Four hundred times a year we need the pinion that takes a servo motor's torque, 20 N m at peak, to a wheel deep inside a robot's gearbox. From the motor's flange face, its 24 mm shaft has a shoulder at 7, an 8 mm key from 15 to 51 and its end at 55; the wheel, module 2 with 57 teeth, lies between 87 and 103, with its axis 90 from the motor's. On the wheel's axis two more gears, 108 across, turn between 27 and 75. A separate pin, with a 24 mm shank 30 long and a collar that bears at 105, carries the pinion's far end in a bearing and clamps it to the shaft, and everything goes in with the motor through a 110 bore.

The wheel begins 32 mm past the end of the motor's shaft, so the pinion becomes a long sleeve with its teeth at the far end. It runs from the shoulder at 7 to the pin's collar at 105. The centre distance asks for 33 teeth, and they are 20 wide, from 85 to 105, so they overlap the wheel by 2 at each side.

Behind them the sleeve is only 40 across. Teeth of 70 over the whole length would pass the two neighbouring gears with 1 mm to spare, and the plain sleeve leaves 16.

The bore is 24.02 right through. The motor's shaft fills one end and the pin's shank the other, so both ends are supported. The keyway is broached through as well and leaves 4.2 mm of wall at its corners.

I use 16MnCr5, turned, hobbed, case hardened and ground in the bore, and the flanks are ground outside. At peak the teeth carry 600 N.

The part in CadQuery (millimetres):

```python
"""Roll pinion."""

import math
import cadquery as cq

SLIP = 0.02
BACKLASH = 0.15

module, teeth = 2, 33
bore, hub = 24 + SLIP, 40
lo, hi = 7, 105
start, end = 85, 105
key = (8, 15.3)
edge = 0.5


def polar(r, angle):
    return r * math.cos(math.radians(angle)), r * math.sin(math.radians(angle))


def involute(a):
    return math.degrees(math.tan(a) - a)


def gear_blank():
    tip = module * (teeth + 2) / 2
    section = [
        (bore / 2 + edge, lo),
        (hub / 2 - edge, lo),
        (hub / 2, lo + edge),
        (hub / 2, start),
        (tip, start),
        (tip, end),
        (bore / 2 + edge, hi),
        (bore / 2, hi - edge),
        (bore / 2, lo + edge),
    ]
    return (
        cq.Workplane("XZ")
        .polyline([(-r, z) for r, z in section])
        .close()
        .revolve(360, (0, 0, 0), (0, 1, 0))
    )


def tooth_gap():
    """The gap beside the tooth on +x, with two involute flanks from foot to tip."""
    pitch = module * teeth / 2
    base, root, tip = pitch * math.cos(math.radians(20)), pitch - 1.25 * module, pitch + 1.1 * module
    foot = root + 0.25 * module
    middle = 180 / teeth

    def at(r, side):
        half = 90 / teeth + math.degrees(BACKLASH / 2 / pitch) - involute(math.radians(20)) + involute(math.acos(min(base / r, 1)))
        return polar(r, middle + side * half)

    corner = math.degrees(0.28 * module / root)
    return (
        cq.Workplane("XY", origin=(0, 0, start))
        .moveTo(*polar(root, middle + corner))
        .lineTo(*at(foot, 1))
        .threePointArc(at(pitch, 1), at(tip, 1))
        .threePointArc(polar(tip, middle), at(tip, -1))
        .threePointArc(at(pitch, -1), at(foot, -1))
        .lineTo(*polar(root, middle - corner))
        .close()
        .extrude(end - start)
    )


gap = tooth_gap().val()
gaps = cq.Workplane("XY").polarArray(0, 0, 360, teeth).eachpoint(lambda loc: gap.moved(loc))
keyway = cq.Workplane("XY", origin=(0, 0, lo)).box(key[1], key[0], hi - lo, centered=(False, True, False))

result = gear_blank().cut(gaps).cut(keyway)
```
